The motor that swings a robot about its upright axis needs a pinion on its shaft. Seen from the motor's mounting face, the 35 mm shaft reaches 65 mm out, has a shoulder at 4, a 10 × 8 key from 12 to 62 and an M12 thread in its end. The wheel has 95 teeth of module 2.5, its face runs from 38 to 63, and its centre is 150 mm away. The bore in the housing round the pinion is 76 mm and 84 deep. Torque is 35 N m all day and 105 N m in starts, reversing, at up to 3,000 rpm in grease. The robot must place its load within 0.5 mm at 2.2 m, so backlash counts. 300 pieces a year.

At module 2.5 a centre distance of 150 mm takes 120 teeth, so the pinion has 25. It is 67.5 mm across the tips and clears the housing by 4 mm. Between keyway and tooth root almost 7 mm of steel remain.

A start puts 105 N m / 31.25 mm = 3,360 N on the teeth. Over the wheel's 25 mm face that is about 3,360 / (25 × 2.5 × 0.34) = 160 MPa at the root. 42CrMo4, heat treated, hobbed and nitrided, bears this, and since nothing is quenched after hobbing the teeth keep their shape without grinding. They are cut 0.05 mm thin for backlash.

The teeth run from 38 to 66, 3 mm past the wheel's face. A 52 mm hub leads back to the shaft's shoulder at 4. The pinion stands 1 mm beyond the shaft's end, so a washer under the M12 screw clamps the pinion and not the shaft. The keyway runs right through.

The model, in CadQuery:

```python
"""Axis 1 pinion. z = 0 is the motor's mounting face, and the shaft points toward -z."""

import math
import cadquery as cq

KEY = {12: (4, 4, 2.5, 1.8), 14: (5, 5, 3, 2.3), 19: (6, 6, 3.5, 2.8), 24: (8, 7, 4, 3.3), 35: (10, 8, 5, 3.3)}  # DIN 6885 by shaft: width, height, depth in shaft, in hub


def polar(radius, angle):
    return radius * math.cos(math.radians(angle)), radius * math.sin(math.radians(angle))


shaft, shaft_length = 35, 65
MOTOR_PILOT = 3  # height of a motor's pilot
module, pinion, width, hub = 2.5, 25, 25, 52
BACKLASH = 0.02  # of each gear, in modules: 0.1 in the mesh of axis 1, which is 0.055 at full reach


def hub_keyway(shaft, low, high):
    width, _, _, depth = KEY[shaft]
    return cq.Workplane("XY", origin=(0, 0, low)).box(shaft / 2 + depth, width, high - low, centered=(False, True, False))


def pinion_blank(start, shoulder, end, edge=0.5):
    """The turned piece, every standing corner chamfered."""
    tip = module * (pinion + 2) / 2
    outside = hub / 2
    bore = shaft / 2
    return (
        cq.Workplane("XZ")
        .polyline([
            (tip - edge, start), (tip, start + edge),
            (tip, shoulder - edge), (tip - edge, shoulder),
            (outside, shoulder), (outside, end - edge), (outside - edge, end),
            (bore + edge, end), (bore, end - edge),
            (bore, start + edge), (bore + edge, start),
        ])
        .close()
        .revolve(360, (0, 0, 0), (0, 1, 0))
    )


def tooth_flank(module, teeth, backlash):
    """(radius, half the tooth's angle) from root to tip of an involute of 20 degrees."""
    pitch = module * teeth / 2
    base, root, tip = pitch * math.cos(math.radians(20)), pitch - 1.25 * module, pitch + module

    def involute(radius):
        angle = math.acos(min(base / radius, 1))
        return math.tan(angle) - angle
    return [(r, math.degrees((math.pi / 2 - backlash) * module / 2 / pitch + involute(pitch) - involute(r))) for r in [root + (tip - root) * k / 5 for k in range(6)]]


def tooth_gap(module, teeth, start, length):
    """What the hob takes out between two teeth; a tooth stands on +x."""
    flank = [polar(r, half) for r, half in tooth_flank(module, teeth, BACKLASH)]
    other = [polar(r, 360 / teeth - half) for r, half in tooth_flank(module, teeth, BACKLASH)]
    return (
        cq.Workplane("XY", origin=(0, 0, start))
        .moveTo(*flank[0])
        .spline(flank[1:], includeCurrent=True)
        .lineTo(*polar(module * (teeth / 2 + 3), 180 / teeth))
        .lineTo(*other[-1])
        .spline(other[-2::-1], includeCurrent=True)
        .close()
        .extrude(length)
    )


start = -shaft_length - 1
toothed = width + 3

gear = pinion_blank(start, start + toothed, -MOTOR_PILOT - 1)
gap = tooth_gap(module, pinion, start, toothed)
for k in range(pinion):
    gear = gear.cut(gap.rotate((0, 0, 0), (0, 0, 1), 360 * k / pinion))

result = gear.cut(hub_keyway(shaft, start, 0))
```
